- Clamps two screened cables under the lid of a terminal box, so that a pull of 100 N on either doesn't reach the plugs.
- The lid has two bosses with M3 threads, 37.4 mm apart; take the point midway as datum.
- The cables cross the line between the bosses at 7.5 mm on one side and 10 mm on the other. They press on this part with 150 N each.
- It touches the screens, turned back over the cables, and must not cut them. It also helps to earth them.
- The lid is 45 mm wide inside at this height, and its front corners close in at 45° from 3 mm ahead of that line.
- Indoors, about 100 °C. 6,000 a year.

This is a small beam held at both ends by its screws. With 150 N from each cable the greatest moment is 140 N × 11.2 mm, or 1,570 N·mm. A strip 10 mm wide and 2 mm thick then sees 235 MPa, which S355 bears. At 1.5 mm it would see 418 MPa and stay bent.

It is flat, because the lid above can hold the one groove needed, for the thicker cable, and a flat blank comes finished from a progressive die. Length is 44.8 mm, which just clears the lid's sides. Its corners are rounded to 3.7 mm, so they also clear the lid's corners that close in.

Two 3.4 mm holes take the M3 screws. Tumbling takes the burr off the edges, where the screens bear, and 8 µm of zinc keeps the contact from rusting.

The part in FreeCAD (millimetres):

```python
"""Cable saddle. Its two screws draw both cables, with their screens turned back, into the lid's bare cradle: 150 N on each holds a pull of 100 N."""

import FreeCAD as App
import Part
from FreeCAD import Vector

CLEARANCE = {3: 3.4, 4: 4.5, 5: 5.5}
SADDLE_SCREW_X = 18.7
SADDLE_L, SADDLE_W, SADDLE_T = 44.8, 10, 2

saddle = Part.makeBox(SADDLE_L, SADDLE_W, SADDLE_T, Vector(-SADDLE_L / 2, -SADDLE_W / 2, 0))
corners = [e for e in saddle.Edges if abs(e.CenterOfMass.z - SADDLE_T / 2) < 1e-6]
saddle = saddle.makeFillet(SADDLE_L / 2 - SADDLE_SCREW_X, corners)
for x in (-SADDLE_SCREW_X, SADDLE_SCREW_X):
    saddle = saddle.cut(Part.makeCylinder(CLEARANCE[3] / 2, SADDLE_T + 2, Vector(x, 0, -1)))

result = saddle
Part.show(result)
```
